Heat from a motor driver board has to reach three metal posts, and a cover and a brake solenoid need something to hold on to. Seen from above, with the joint's axis as centre, the posts take M3 screws at radius 24, at 66, 198 and 298°. The solenoid screws in with an M12 × 1 thread at radius 21.5, 229°. The cover's three M2.5 screws come at radius 38, at −35, 85 and 205°. Two capacitors hang down from the 57 mm board at radius 21.7, at 155 and 269°, and need 11.6 mm of room each; cables come up through the middle, and others at x = 17.5 and beyond. It lies dry under the cover; 1,200 are needed a year.

Everything here lies in one plane, so a flat laser-cut plate does it, tapped afterwards. Aluminium 5052 leads the heat sideways to the posts. At 3 mm thick it also gives the solenoid three turns of thread.

The disc has the board's own 57 mm. It is cut off straight at x = 16, so the outer cables pass, and has a 12 mm hole for those in the middle. Two open notches, 11.6 wide, let the capacitors hang through instead of adding their height above the board.

The cover's screws lie beyond the disc, so three ears, 7 mm wide, reach out to them. Each leaves 2.25 mm of metal beside its thread. Round the solenoid the outline swells to keep 2.5 mm outside its thread; toward the nearer notch 2.0 is left.

The part in FreeCAD (millimetres):

```python
"""Large board plate."""

import math

import FreeCAD as App
import Part
from FreeCAD import Vector

CAP_CIRCLE = 76
CAP_ANGLES = (0, 120, 240)
SPIN = 35  # turn of the motor and its boards against the port
CLEAR = {2: 2.4, 2.5: 2.9, 3: 3.4, 4: 4.5, 5: 5.5, 6: 6.6}
CAP_SCREW = 2.5
BRAKE_AT = (20, 229)
SOLENOID_AT = (21.5, BRAKE_AT[1])
SOLENOID_D = 12
POST_R = 24
POST_ANGLES = (66, 198, 298)
PLATE_T = 3
PLATE_D = 57
PLATE_BORE = 12
CHORD = 16
EAR_R = 3.5
CAN_R, CAN_ANGLES, CAN_NOTCH = 21.7, (155, 269), 11.6  # the DC link's two capacitors hang through the plate

ORIGIN = Vector(0, 0, 0)
Z = Vector(0, 0, 1)


def polar(r, angle):
    return Vector(r * math.cos(math.radians(angle)), r * math.sin(math.radians(angle)), 0)


def on_circle(d, angles):
    return [polar(d / 2, a) for a in angles]


def post_points():
    return on_circle(2 * POST_R, POST_ANGLES)


def d_shape(d):
    """A disc, cut along a chord to let the leads come up."""
    disc = Part.makeCylinder(d / 2, PLATE_T)
    return disc.cut(Part.makeBox(d, d, PLATE_T, Vector(CHORD, -d / 2, 0)))


def ear_points():
    return on_circle(CAP_CIRCLE, [a - SPIN for a in CAP_ANGLES])


def make_ear(angle):
    """A round-ended arm from inside the disc out to a cap screw."""
    r = CAP_CIRCLE / 2
    a, b = Vector(CHORD, -EAR_R, 0), Vector(r, -EAR_R, 0)
    c, d = Vector(r, EAR_R, 0), Vector(CHORD, EAR_R, 0)
    wire = Part.Wire([
        Part.makeLine(a, b),
        Part.Arc(b, Vector(r + EAR_R, 0, 0), c).toShape(),
        Part.makeLine(c, d),
        Part.makeLine(d, a),
    ])
    return Part.Face(wire).extrude(Vector(0, 0, PLATE_T)).rotated(ORIGIN, Z, angle)


def make_notch(angle):
    """A rounded rectangle that opens through the rim."""
    box = Part.makeBox(2 * CAN_NOTCH, CAN_NOTCH, PLATE_T,
                       Vector(CAN_R - CAN_NOTCH / 2, -CAN_NOTCH / 2, 0))
    upright = [e for e in box.Edges if e.BoundBox.ZLength > PLATE_T / 2]
    return box.makeFillet(1, upright).rotated(ORIGIN, Z, angle)


def make_board_plate():
    """Leads the driver's heat into the end shield's posts, and carries the solenoid and the cap."""
    pads = [make_ear(angle - SPIN) for angle in CAP_ANGLES]
    pads.append(Part.makeCylinder(SOLENOID_D / 2 + 2.5, PLATE_T, polar(*SOLENOID_AT)))
    plate = d_shape(PLATE_D).multiFuse(pads).removeSplitter()

    for angle in CAN_ANGLES:
        plate = plate.cut(make_notch(angle))
    plate = plate.cut(Part.makeCylinder(PLATE_BORE / 2, PLATE_T))

    for points, d in ((post_points(), CLEAR[3]), (ear_points(), CAP_SCREW), ([polar(*SOLENOID_AT)], SOLENOID_D)):
        for point in points:
            plate = plate.cut(Part.makeCylinder(d / 2, PLATE_T, point))
    return plate.removeSplitter()


result = make_board_plate()
Part.show(result)
```
